Two 4 mm glass-fibre rods cross at each clip of a rover's cage, and bare they would saw at each other in one spot. Design the piece that keeps them apart.

The rods' centres are to lie 5.5 mm apart. They cross at 24° in one ring of clips and at 14° in two others; one piece has to serve all. A jaw on either side presses the rods together. Each jaw lies along its own rod, so the jaws cross as the rods do; the line through the two screws is square to the outer rod. The jaws' facing surfaces are 2.5 mm apart and 14 mm wide at the screws, and your piece must not stop them from closing on the rods. Two 2.2 mm screws pass through, 9.2 mm apart, one each side of the rods. Nothing should stick out beyond the jaws' width.

Sand gets in, and the cage flexes at every turn. 390 a year.

The spacing sets the thickness: 5.5 between centres less 4 for the rods leaves 1.5 mm. Between jaws 2.5 mm apart that gives 0.5 mm free on each side, so the screws' force goes through the rods.

A flat plate has no direction of its own, so it fits both crossing angles. It is a disc 14 mm across, as wide as the jaws. Two 2.4 mm holes clear the screws, which also keep the plate from turning or working out.

They would hold a square plate in line with the outer jaw, and the inner jaw lies across it. So two corners of a 14 mm square, even rounded by 3 mm, would stick out past the inner jaw's width, by 1.3 mm at 24° and 0.8 mm at 14°. The disc is no wider than either jaw at any angle and leaves the same 1.2 mm outside each hole.

PA12 is softer than glass fibre, so while the faces are clean the plate wears before the rods do. Sand can bed in the nylon and score the rods all the same, so they need a look whenever a clip is opened. It is printed lying flat, which needs no tool and lets it share a batch with other nylon pieces.

The part in FreeCAD (millimetres):

```python
"""Clip shim."""

import FreeCAD as App
import Part
from FreeCAD import Vector

CLIP_W = 14
CLIP_HOLES = 9.2
SHIM_T = 1.5
CLEAR = {2.2: 2.4, 2.5: 2.7, 3: 3.4, 4: 4.5, 8: 8.4}


def circle_of(diameter, count, start=0):
    return [
        App.Rotation(Vector(0, 0, 1), start + k * 360 / count).multVec(Vector(diameter / 2, 0, 0))
        for k in range(count)
    ]


CLIP_SCREWS = circle_of(CLIP_HOLES, 2, 90)

base = Vector(0, 0, -SHIM_T / 2)
shim = Part.makeCylinder(CLIP_W / 2, SHIM_T, base)  # round, to stay within both jaws at either crossing angle
for screw in CLIP_SCREWS:
    shim = shim.cut(Part.makeCylinder(CLEAR[2.2] / 2, SHIM_T, screw + base))

result = shim
Part.show(result)
```
